A battery hatch under a garden machine needs a gasket against splashes and wet grass. It is opened a few times in the machine's life.

The gasket lies between two flat faces, the chassis floor and the hatch. Measured from the middle of the battery opening, which is 105.2 × 65.2 mm with 3 mm corners, the hatch has four posts, 7.2 mm across, at (−44, ±41) and (61, ±26.4). They stop on the floor and leave a gap of 1.4 mm. A fence on the hatch, 104.3 × 64.3 mm at its foot, enters the opening. The screws run through the posts, so the gasket must seal inside them. We need 20,000 a year.

The posts fix the gap at 1.4 mm, so the gasket must give way easily and still press back. Closed-cell foam sheet 2 mm thick is squeezed by 0.6 mm, or 30 per cent, and doesn't bend the hatch between its screws as solid rubber might. Open cells would let water through at this squeeze. It is die cut in one stroke.

The inside is 105.4 × 65.4 mm, just outside the edge of the opening, so no foam hangs into the battery's way. The fence keeps it in place during fitting. The band is 4 mm wide. That makes the outside 113.4 × 73.4 mm and leaves about 0.7 mm to the posts; a band of 5 mm would be pinched under them and hold the hatch off its stops.

The part in CadQuery (millimetres):

```python
"""Hatch gasket. The middle of the battery opening lies at x = -6, y = 0; z = 0 is the face on the hatch."""

import cadquery as cq

BATTERY_X = -6
BATTERY = (100, 60, 72)
FOAM_T = 2
GASKET_IN = 0.2
GASKET_W = 4


def hatch_opening(grow=0):
    return (
        cq.Workplane("XY", origin=(BATTERY_X, 0, 0))
        .rect(BATTERY[0] + 2 * (2.5 + grow), BATTERY[1] + 2 * (2.5 + grow))
        .extrude(FOAM_T)
        .edges("|Z")
        .fillet(3 + grow)
    )


gasket = hatch_opening(GASKET_IN + GASKET_W).cut(hatch_opening(GASKET_IN))

result = gasket
```
